A transformer is strapped down on a lorry by its four upper corners. Design the point that each strap's shackle hooks into.

- It joins the end of a steel band round the top of the tank. Datum: the band's outer face is y = 0, its lower edge z = 0. The band is 6 thick and 55 high.
- Above z = 55 a rim juts out to y = 44. Stay under it and inside it.
- The shackle has a 12 mm pin, whose axis runs along the band.
- Pull: 8 kN, outward and 45° down, in the plane square to the band.
- Outdoors for decades, painted with the tank.
- Yearly need: 2000.

The pull stays in one plane, so a flat plate standing in that plane carries it on edge. I use 6 mm S235, like the band it is welded to, laser-cut to 34 x 30.

A 14 hole takes the 12 pin with room for paint. It sits in the middle, at y = 17 and z = 15, which leaves 8 of metal above and below and 10 outside.

The weld edge is the most loaded section. The pull splits into 5.7 kN outward and 5.7 kN down. Bending is 5.7 kN x 17 mm on 900 mm³, or 107 MPa; tension adds 31. The sum of 138 MPa is well under 235.

The two outer corners are rounded by 4 and the plate is tumbled, so it doesn't cut straps or hands and holds its paint. A pull along the band would bend the plate flat, and must be taken elsewhere.

CAD program (OpenSCAD, mm):

```openscad
// Lashing ear.

$fn = 96;

PLATE_T = 6;
EAR_W = 34;
EAR_H = 30;
EAR_R = 4;
EAR_HOLE = 14;

// The ear's outline, with its two outer corners rounded.
module outline() {
    hull() {
        square([EAR_W - EAR_R, EAR_H]);
        for (v = [EAR_R, EAR_H - EAR_R])
            translate([EAR_W - EAR_R, v]) circle(EAR_R);
    }
}

rotate([90, 0, 90])
    linear_extrude(PLATE_T, center = true)
        difference() {
            outline();
            translate([EAR_W / 2, EAR_H / 2]) circle(d = EAR_HOLE);
        }
```
